Screwed under a pool cleaner's hinged lid, this part makes the lid's hollow into an exhaust duct and closes the debris basket below. From the hinge axis: four lid bosses for 3.5 mm screws are 61.5 mm off centre, 61 and 122 mm ahead, ending 5.8 mm below the axis. The pump's outlet, 89 x 20 mm, faces rearward 162 mm ahead, from about 8 mm below to 13 mm above the axis, and must meet this part each time the lid shuts. The jet leaves upward through lid windows 91 mm wide, from 13 mm ahead to 13 mm behind. The basket's folded handle lies just beneath, about 13 mm below the axis at the front. The basket's collar, which this part must cover, is 190 mm wide at its front, 153 mm ahead, and 164 mm at its rear, 27 mm ahead; its edge follows this part's underside, 0.1 mm below it. Water pressure can reach 0.1 bar. It is in plain view when the lid is open, in sun and chlorine; yearly need 150,000.

Because it swings with the lid, the panel meets the pump's outlet on a front wall that leans 4 degrees. It closes onto the outlet at the last moment instead of scraping along it. The window there is 90 x 21 mm, slightly larger than the outlet, so no edge faces the stream except in the corners, where its 3 mm radii cover up to 1 mm of the outlet's square ones.

It is an ASA moulding, 2.2 mm thick, formed as a tray. Two upright walls mark off a duct 93 mm wide. At 0.1 bar the duct's floor, with the chute at its tail, is pushed down with 0.093 x 0.175 x 10,000 = 163 N. The middle of that load lies 48 mm behind the front screws, and the rear ones 61 mm, so each rear screw takes 163 x 48 / 61 / 2 = 64 N and each front one 17 N. The screws therefore stand close outside those walls.

At the tail the floor curves up into a chute that turns the stream toward the lid's windows. Low ribs cross the underside of the chute and of the tray ahead of it. The middle has a shallow sunk band with a dish. One slide forms the front window; everything else draws straight.

CAD program (CadQuery, mm):

```python
"""Lid panel. With the lid shut, x runs across, y rearward and z up; the hinge axis lies at y = 260.3, z = -4."""

import math
import cadquery as cq

DRAFT, FINE_DRAFT = 1, 0.6  # on the bowed ribs and the lid's tail; on the straight ribs, the duct and the window
SKIN = 2.5  # wall of the lid
CLEAR = {2.9: 3.3, 3.5: 4, 4.2: 4.8}
SHELL_SHELF = [(240, 0), (256, -9.5)]  # the rim drops behind the lid
CROWN_X, CROWN_Y, CROWN_EDGE, CROWN_RISE = 124, (-24, 275), 1.5, (0, 19, 26, 32, 0)
SEAM_Y = 88
LID_HINGE, LID_OPEN = (260.3, -4), 110
SWELL_ROWS = {50: (0, 0, 42, 54), 70: (0, 0, 42, 54), 90: (0, 0, 42, 54), 110: (0.5, 1, 43, 55), 130: (1.5, 3, 44, 56), 150: (2, 4.5, 45, 57), 170: (2, 4.5, 46, 58),
              190: (2.5, 4.5, 46, 59), 210: (4, 5.5, 47, 61), 230: (9, 9.5, 47, 63), 250: (20, 18, 47, 65), 270: (35, 30, 47, 67), 290: (52, 44, 47, 69)}
TAIL_END = 280.3
TAIL_NOTCH = 280.6
TAIL_SLOPE = 42
LIP_R = 3.8
PANEL_Z, PANEL_T, PANEL_DRAFT, PANEL_EDGE, DUCT_X = -16, 2.2, 12, 5, 49
PANEL_PLAN = [(104, 98.4, 20), (102, 172, 60), (91, 237, 18)]  # x, y, corner radius
MOUTH_X = 45
MOUTH_Z = (-11.8, 9.4)
MOUTH_CORNER = 3
MOUTH_LEAN = 4
PANEL_SCREWS, PANEL_SEAT = [(s * 61.5, y) for y in (138, 199) for s in (-1, 1)], -12
CHUTE, CHUTE_SIDES = [(236, PANEL_Z, 30), (263, -11.5, 14), (276, 2)], (257.5, 5)  # its floor turns the stream upward; where its sides end, and their lean
PANEL_RIBS, PANEL_BOW, CHUTE_RIBS = [(201, 47), (210, 58), (219, 72)], 7, (238, 246, 255)  # y and half width of the bowed ribs
BAND_X, BAND_Y, BAND_SUNK, BAND_BEVEL = 44, (103, 198), 1.2, 55  # the sunk band down the panel's middle
SCOOP_ROWS = {94: (50, 4.5), 106: (43, 4.5), 118: (32, 4), 130: (27.5, 3.2), 142: (27, 2.6), 154: (27, 2)}
BOWL_ROWS, DIMPLE_Y = {118: (8, 1), 130: (23, 4.6), 142: (33, 6.2), 154: (39, 6.8), 166: (41, 6.8), 178: (39, 6), 190: (30, 4), 202: (14, 1)}, 178


def lean(height, degrees=DRAFT):
    return abs(height) * math.tan(math.radians(degrees))


def polar(r, degrees, centre=(0, 0)):
    return centre[0] + r * math.cos(math.radians(degrees)), centre[1] + r * math.sin(math.radians(degrees))


def both_sides(half):
    """A symmetric plan, anticlockwise, from its right half listed front to rear."""
    return [*half, *((-p[0], *p[1:]) for p in reversed(half))]


def oblong(x0, x1, y0, y1, r=0):
    return [(x0, y0, r), (x1, y0, r), (x1, y1, r), (x0, y1, r)]


def outline(corners, inset=0.0, z=0.0):
    """A closed wire through corners (x, y, radius), moved inward by inset."""
    spots = [cq.Vector(p[0], p[1], z) for p in corners]
    turn = math.copysign(1, sum(a.x * b.y - a.y * b.x for a, b in zip(spots, spots[1:] + spots[:1])))
    arcs = []
    for k, corner in enumerate(corners):
        a, b = (spots[k] - spots[k - 1]).normalized(), (spots[(k + 1) % len(spots)] - spots[k]).normalized()
        na, nb = cq.Vector(-a.y, a.x, 0) * turn, cq.Vector(-b.y, b.x, 0) * turn
        tip = spots[k] + (na + nb) * (inset / (1 + na.dot(nb)))
        if len(corner) < 3 or not corner[2]:
            arcs.append([tip])
            continue
        r = max(corner[2] - inset * math.copysign(1, a.cross(b).z * turn), 0.3)
        half = math.acos(a.dot(b)) / 2
        arcs.append([tip - a * (r * math.tan(half)), tip + (b - a).normalized() * (r / math.cos(half) - r), tip + b * (r * math.tan(half))])
    edges = []
    for arc, after in zip(arcs, arcs[1:] + arcs[:1]):
        if len(arc) == 3:
            edges.append(cq.Edge.makeThreePointArc(*arc))
        edges.append(cq.Edge.makeLine(arc[-1], after[0]))
    return cq.Wire.assembleEdges(edges)


def loft(sections, ruled=False):
    return cq.Workplane(obj=cq.Solid.makeLoft(sections, ruled))


def drafted(corners, z0, z1, draft=DRAFT, inset=0.0, plane="XY"):
    """A prism with that plan at z0, which narrows toward z1 by the draft."""
    if draft:
        solid = cq.Solid.makeLoft([outline(corners, inset, z0), outline(corners, inset + lean(z1 - z0, draft), z1)], True)
    else:
        solid = cq.Solid.extrudeLinear(outline(corners, inset, z0), [], cq.Vector(0, 0, z1 - z0))
    return cq.Workplane(obj=solid.moved(cq.Location(cq.Plane.named(plane))))


def across(side_view, x0, x1, inset=0.0):
    """A side view (y, z, radius), drawn out along x."""
    return drafted(side_view, x0, x1, 0, inset, "YZ")


def lengthwise(front_view, y0, y1, inset=0.0):
    """A front view (x, z, radius), drawn out along y."""
    return drafted(front_view, -y1, -y0, 0, inset, "XZ")


def posts(d, z0, z1, draft):
    """Round bosses or core pins at the panel's screws, d across at z0, which narrow toward z1 by the draft."""
    cone = cq.Solid.makeCone(d / 2, d / 2 - lean(z1 - z0, draft), z1 - z0, cq.Vector(0, 0, z0))
    return cq.Workplane("XY").pushPoints(PANEL_SCREWS).eachpoint(lambda loc: cone.moved(loc))


def crown_z(x, y):
    t = (y - CROWN_Y[0]) / (CROWN_Y[1] - CROWN_Y[0])
    return CROWN_EDGE + (1 - (x / CROWN_X) ** 2) * sum(math.comb(4, k) * t ** k * (1 - t) ** (4 - k) * rise for k, rise in enumerate(CROWN_RISE))


def swell_section(y, drop):
    """The lid's top across at y, or drop lower: the crown, a flank on each side, and the swell between them."""
    middle, side, *places = SWELL_ROWS[y]
    shoulder, foot = (x - drop * side / 40 for x in places)  # a steep flank keeps its wall
    top, edge = crown_z(0, y) - drop, CROWN_EDGE - drop
    bow, camber = (top - edge) / CROWN_X ** 2, (top + middle - crown_z(shoulder, y) + drop - side) / shoulder ** 2
    on_crown = lambda x, along=0: (x + along, top - bow * x * (x + 2 * along))  # a point at x, or along its tangent there
    on_swell = lambda x, along=0: (x + along, top + middle - camber * x * (x + 2 * along))
    third = (foot - shoulder) / 3
    half = [[on_swell(shoulder), on_swell(shoulder, third), on_crown(foot, -third), on_crown(foot)], [on_crown(foot), on_crown(foot, (CROWN_X - foot) / 2), (CROWN_X, edge)]]
    curves = [[(-x, z) for x, z in curve[::-1]] for curve in half[::-1]] + [[on_swell(-shoulder), on_swell(-shoulder, shoulder), on_swell(shoulder)]] + half
    under = [cq.Vector(x, y, z) for x, z in ((CROWN_X, edge), (CROWN_X, -30), (-CROWN_X, -30), (-CROWN_X, edge))]
    edges = [cq.Edge.makeBezier([cq.Vector(x, y, z) for x, z in curve]) for curve in curves]
    return cq.Wire.assembleEdges(edges + [cq.Edge.makeLine(a, b) for a, b in zip(under, under[1:])])


def on_slope(y):
    """The point of the tail's slope at y. The slope is the open lid's stop: it lies on the edge of the shell's notch."""
    edge = (TAIL_NOTCH - LID_HINGE[0], SHELL_SHELF[1][1] - LID_HINGE[1])
    stop = polar(math.hypot(*edge), math.degrees(math.atan2(edge[1], edge[0])) + LID_OPEN, LID_HINGE)
    return y, stop[1] - (y - stop[0]) * math.tan(math.radians(TAIL_SLOPE))


def lid_top(drop):
    """All that lies drop or more under the lid's top and the slope of its tail."""
    side = [(40, -40), (TAIL_END + lean(36), -40), (*on_slope(TAIL_END), 5), on_slope(215), (40, on_slope(215)[1])]
    top = loft([swell_section(y, drop) for y in SWELL_ROWS]).intersect(across(side, -130, 130, drop + 0.15))
    # the lip, where the swell meets the slope
    return top.edges(cq.selectors.NearestToPointSelector((0, 244, 25))).fillet(LIP_R - drop)


def panel_dish():
    """The band that is sunk down the panel's middle, with the waisted dish in it; it opens toward the mouth."""
    (y0, y1), rim = BAND_Y, PANEL_Z + BAND_SUNK / 2

    def plan(z):
        inset = (z - PANEL_Z) * math.tan(math.radians(BAND_BEVEL))
        x, front, rear = BAND_X - inset, y0 + 1.5 * inset, y1 - inset
        return (
            cq.Workplane("XY", origin=(0, 0, z))
            .moveTo(-x, front)
            .lineTo(x, front)
            .lineTo(x, rear)
            .threePointArc((0, rear - PANEL_BOW), (-x, rear))
            .close()
            .val()
        )

    def section(y, half, depth):
        return (
            cq.Workplane("XZ", origin=(0, y, 0))
            .moveTo(-half, rim)
            .threePointArc((0, rim + depth), (half, rim))
            .lineTo(half, PANEL_Z - 5)
            .lineTo(-half, PANEL_Z - 5)
            .close()
            .val()
        )

    def hollow(rows):
        return loft([section(y, half, depth) for y, (half, depth) in rows.items()])

    band = cq.Workplane("XY").box(120, 120, 6 + BAND_SUNK, centered=False).translate((-60, 90, PANEL_Z - 6))
    return loft([plan(PANEL_Z - 0.5), plan(PANEL_Z + 9)], ruled=True).intersect(band.union(hollow(SCOOP_ROWS)).union(hollow(BOWL_ROWS)))


def over_chute(wall):
    """All that lies above the floor of the chute at the panel's tail, or a wall higher."""
    return across([(CHUTE[0][0] - 20, PANEL_Z), *CHUTE, (CHUTE[-1][0] + 3, 40), (CHUTE[0][0] - 20, 40)], -200, 200, wall)


def behind_chute_sides():
    """Here the walls of the lid's tail take over from the chute's."""
    y, degrees = CHUTE_SIDES
    side = [(y + lean(10, degrees), -20), (400, -20), (400, 60), (y - lean(70, degrees), 60)]
    return cq.Workplane("YZ").polyline(side).close().extrude(200, both=True)


def panel_body(wall):
    """The tray under the lid with the chute at its tail, or with wall the room in it."""
    ((x, y, r), *rest), high = PANEL_PLAN, 35 - PANEL_Z - wall
    flare = lean(high, PANEL_DRAFT)
    top = both_sides([(x, y + flare - lean(high, MOUTH_LEAN), r), *rest])
    tray = loft([outline(both_sides(PANEL_PLAN), 0.9 * wall, PANEL_Z + wall), outline(top, 0.9 * wall - flare, 35)], ruled=True)
    tray = tray.faces("<Z").edges().fillet(PANEL_EDGE - wall)
    chute = over_chute(wall).intersect(drafted(oblong(-DUCT_X + wall, DUCT_X - wall, 200, 300), 35, PANEL_Z - 1, FINE_DRAFT))
    return tray.union(chute).cut(panel_dish().translate((0, 0, wall)))


def bowed_rib(half, y, bow, t, z0, z1):
    """A cross rib whose middle stands bow further forward than its ends."""
    def plan(t, z):
        return (
            cq.Workplane("XY", origin=(0, 0, z))
            .moveTo(-half, y - t / 2)
            .threePointArc((0, y - bow - t / 2), (half, y - t / 2))
            .lineTo(half, y + t / 2)
            .threePointArc((0, y - bow + t / 2), (-half, y + t / 2))
            .close()
            .val()
        )
    return loft([plan(t, z0), plan(t - 2 * lean(z1 - z0), z1)], ruled=True)


def panel_mouth(front):
    """The window in the panel's front wall, from y = front."""
    y = PANEL_PLAN[0][1] + PANEL_EDGE
    return drafted(oblong(-MOUTH_X, MOUTH_X, *MOUTH_Z, MOUTH_CORNER), -y, -front, -FINE_DRAFT, plane="XZ")


panel = (
    panel_body(0)
    .cut(panel_body(PANEL_T))
    .cut(over_chute(PANEL_T).intersect(behind_chute_sides()))
)

# walls of the exhaust duct
x, floor = DUCT_X - 1.6, PANEL_Z + PANEL_T
half = [(3, floor - 1), (3, floor), (1, floor, 1), (1 - lean(30 - floor, FINE_DRAFT), 30)]
room = panel_body(1)
for s in (-1, 1):
    duct_wall = lengthwise([(s * x + u, *rest) for u, *rest in both_sides(half)], 90, 248)
    panel = panel.union(duct_wall.intersect(room))

panel = panel.cut(panel_mouth(SEAM_Y)).intersect(lid_top(SKIN + 0.2))

for y, half_width in PANEL_RIBS:
    panel = panel.union(bowed_rib(half_width, y, PANEL_BOW, 1.6, PANEL_Z + 0.5, PANEL_Z - 1.8))
(y0, z0, _), (y1, z1, _), _ = CHUTE
for y in CHUTE_RIBS:
    z = z0 + (z1 - z0) * (y - y0) / (y1 - y0)
    panel = panel.union(drafted(oblong(1.5 - DUCT_X, DUCT_X - 1.5, y - 0.8, y + 0.8), z + 1, z - 2.5, FINE_DRAFT))

screw_holes = cq.Workplane("XY", origin=(0, 0, PANEL_Z)).pushPoints(PANEL_SCREWS).circle(CLEAR[3.5] / 2).extrude(-PANEL_Z)
panel = (
    panel.union(posts(11.6, PANEL_Z + 1, PANEL_SEAT + PANEL_T, 2))
    .cut(posts(7.6, PANEL_Z, PANEL_SEAT, 2))
    .cut(screw_holes)
)

dimple = cq.Workplane("XY", origin=(0, DIMPLE_Y, PANEL_Z + BAND_SUNK / 2 + BOWL_ROWS[DIMPLE_Y][1] - 5.2)).sphere(6)
result = panel.cut(dimple)
```
